- The front wall of a drawer box, behind a separate show front that people pull with up to 200 N.
- Sides: 15 mm thick and 110 high, with inner faces 434 mm apart. Each has an upright groove 7.2 mm wide and 7 deep, which starts 15 mm from the side's front end and runs toward it.
- Bottom: a 6 mm panel, its underside 8 mm above the box's lower edge.
- Show front: 18 mm thick, flat against this wall. It must be adjustable by 2 mm each way after the drawer is in, to even out the gaps.
- The box runs on slides, so its width of 464 mm must hold even when the sheet's thickness varies.
- 900 a year, indoors.

The box's width has to come from routed faces, not from the sheet. So the wall is 448 mm long, and its tongues bottom in the sides' grooves, while the shoulders stay 0.5 mm clear. Each tongue is 7 mm thick, flush with the inner face, and glued over the wall's height, except where the bottom's groove cuts through it.

The material is 15 mm plywood, which doesn't split at thin tongues as solid wood might. A groove 6.2 mm high and 7 deep, 8 mm up from the lower edge, holds the bottom.

Four 8 mm holes, 320 mm apart across and 55 in height, take 4 mm screws with 14 mm washer heads. A screw can then shift 2 mm in any direction while its head still covers the hole. A 200 N pull averages 50 N on each.

The wall is sawn, and everything else is routed, with depths set from the machine's table.

The model, in CadQuery:

```python
"""Box front."""

import cadquery as cq

BOARD = 18
DIVIDER_X = 254
FIT = 0.2
END_PLAY = 0.5
FRONT_SCREW = (4, 30, 2.8, 8)
BOX_H = 110
BOX_T = 15
TONGUE, PANEL, GROOVE_Y = 7, 6, 8
FRONT_SCREW_X, FRONT_SCREW_Y = 160, (30, 85)
SLIDE_T = 12.7
SLIDE_PLAY = 0.3  # the slide floats: it takes a room of 12.7 to 13.5
DIVIDER_IN = DIVIDER_X - BOARD / 2
SLIDE_ROOM = SLIDE_T + SLIDE_PLAY
BOX_IN_W = 2 * (DIVIDER_IN - SLIDE_ROOM - BOX_T)
BOX_END_L, BOX_SHOULDER = BOX_IN_W + 2 * TONGUE, BOX_IN_W / 2 - END_PLAY  # the tongues bottom in their grooves and set the box's width
BOX_FRONT_HOLES = [(s * FRONT_SCREW_X, y) for s in (-1, 1) for y in FRONT_SCREW_Y]


def make_box_back():
    return (
        cq.Workplane("XY")
        .moveTo(0, BOX_H / 2)
        .rect(BOX_END_L, BOX_H)
        .extrude(-TONGUE)
        .moveTo(0, BOX_H / 2)
        .rect(2 * BOX_SHOULDER, BOX_H)
        .extrude(-BOX_T)
        .moveTo(0, GROOVE_Y + (PANEL + FIT) / 2)
        .rect(BOX_END_L, PANEL + FIT)
        .cutBlind(-TONGUE)
    )


result = make_box_back().pushPoints(BOX_FRONT_HOLES).hole(FRONT_SCREW[3])
```
